- Closes the side hole through which a fitter reaches a gearbox's clamp screw.
- The hole, measured inwards from the housing's flat face: 17.5 mm bore, 11 deep, with a groove 19 mm across from 8.5 to 11. Beyond 11 it narrows to 12 mm.
- The plug must not stand out of the flat face.
- It comes out with pliers at each motor change and goes back by hand.
- It must keep out water jets and stay in place on a moving robot, from -25 to 90 °C, with some grease about.
- 1,500 a year.

Grease and repeated removal point to nitrile rubber, compression moulded in a simple mould that suits this quantity.

The plug is a cup, open outwards. Its 18.3 mm outside is squeezed 0.4 mm a side by the bore, and the 1.6 mm wall can give as it goes in. A bead 19 mm across and 2.2 wide snaps into the groove and holds it; a 1 mm chamfer leads the bead in.

The floor is 2 mm thick. A stub 4 mm across and 4 long stands on it for the pliers and ends 4 mm below the rim. The plug is 10 mm long, which puts its rim 1 mm below the flat face. A plug as long as the hole is deep could stand 0.5 mm out: the squeeze of 4.4% across lengthens the wall by half that, about 0.2 mm, and the bead has 0.3 mm of play in the groove. The other 0.5 mm is for moulding tolerance and heat. The hollow has 2° of draft to leave the core. The mould parts at the rim, which keeps flash off the sealing band.

The model, in build123d:

```python
"""Access plug."""

import math
from build123d import *

LEAD = 0.5  # radius where the hollow and the stub meet the floor
ACCESS_D = 17.5
PLUG_L, PLUG_WALL, PLUG_FLOOR, PLUG_SQUEEZE = 11, 1.6, 2, 0.4
PLUG_SUNK = 1  # from the housing's flat face, z = 0, to the rim; PLUG_L counts from that face too
BEAD_D = 19
BEAD_W = 2.2
BEAD_LEAD = 1
STUB_D, STUB_L = 4, 4  # for pliers


def chamfered(corners):
    """The points (diameter, z) of a turned outline; a third number chamfers that square corner."""
    points = []
    for k, (d, z, *size) in enumerate(corners):
        if not size:
            points.append((d, z))
            continue
        for other in (corners[k - 1], corners[(k + 1) % len(corners)]):
            share = size[0] / math.hypot((other[0] - d) / 2, other[1] - z)
            points.append((d + (other[0] - d) * share, z + (other[1] - z) * share))
    return points


def half_section(*corners):
    """The sketch that a turned piece is revolved from."""
    with BuildSketch(Plane.XZ) as section:
        with BuildLine():
            Polyline(*[(d / 2, z) for d, z in chamfered(corners)], close=True)
        make_face()
    return section.sketch


def circles_at(builder, z):
    return builder.edges().filter_by(GeomType.CIRCLE).filter_by_position(Axis.Z, z - 0.01, z + 0.01)


outer_d = ACCESS_D + 2 * PLUG_SQUEEZE
inner_d, depth, taper = outer_d - 2 * PLUG_WALL, PLUG_L - PLUG_FLOOR, 2 * math.tan(math.radians(2))
with BuildPart() as plug:
    # A cup, open to the outside; its hollow has 2 degrees of draft
    revolve(half_section(
        (inner_d, PLUG_SUNK), (outer_d, PLUG_SUNK, PLUG_SQUEEZE), (outer_d, PLUG_L - BEAD_W), (BEAD_D, PLUG_L - BEAD_W), (BEAD_D, PLUG_L, BEAD_LEAD), (0, PLUG_L),
        (0, depth - STUB_L), (STUB_D - taper * STUB_L, depth - STUB_L), (STUB_D, depth), (inner_d - taper * (depth - PLUG_SUNK), depth)), Axis.Z)
    fillet(circles_at(plug, depth), LEAD)

result = plug.part
```
